- The post is one of two that carry the pivot of a loaded lever at the back of a gym machine.
- Datum: the top of the floor member, on the post's axis. The floor member is steel and 101.6 mm wide. Its corners are rounded by 5 mm, so its top is flat over 91.6 mm.
- A steel beam, 101.6 mm fore and aft and 50.8 mm high, comes from the inner side with its centre 451.2 mm up. It carries the pivot, 564 mm up.
- A steel rail, 101.6 mm across, comes from the front, 56.2 mm up.
- A flat steel cap closes the top.
- Loads: about 900 N down and 500 N forward at the pivot's height.
- Dry room, sweat, cleaning agents.
- 240 a year.

The forward pull bends the post most just above the rail, 107 mm up: 500 × 457 = 229 N m. A round tube of 101.6 x 2.5 mm has 18,800 mm³, so that is 12 MPa. Strength doesn't set the size. The diameter does two other jobs: it matches the width of the floor member and of the beam, and it gives beam and rail a broad surface to be coped on. S235 is enough.

The beam's top is at 476.6 mm. A length of 482 mm leaves 5 mm above it for the weld before the cap.

Both ends are sawn square. At the front and back the lower end stands over the floor member's rounded corners. The gap there grows from 0.7 mm at the inside of the wall to 5 mm at the outside, and the weld must fill it. Floor member and cap close the tube, so a 4 mm hole lets the air out during welding. It sits 80 mm up at the back, away from the rail.

The model, in CadQuery:

```python
"""Rear post. It lies along x: x = 0 is the top of the floor member, +x is up and -z is the back."""

import cadquery as cq

WALL = 2.5
POST_D = 101.6
VENT_D, VENT_AT = 4, 80  # lets the air out of the closed tube during welding
POST_L = 482

post = (
    cq.Workplane("YZ")
    .circle(POST_D / 2)
    .circle(POST_D / 2 - WALL)
    .extrude(POST_L)
)

vent = (
    cq.Workplane("XY", origin=(VENT_AT, 0, 0))
    .circle(VENT_D / 2)
    .extrude(-POST_D)
)

result = post.cut(vent)
```
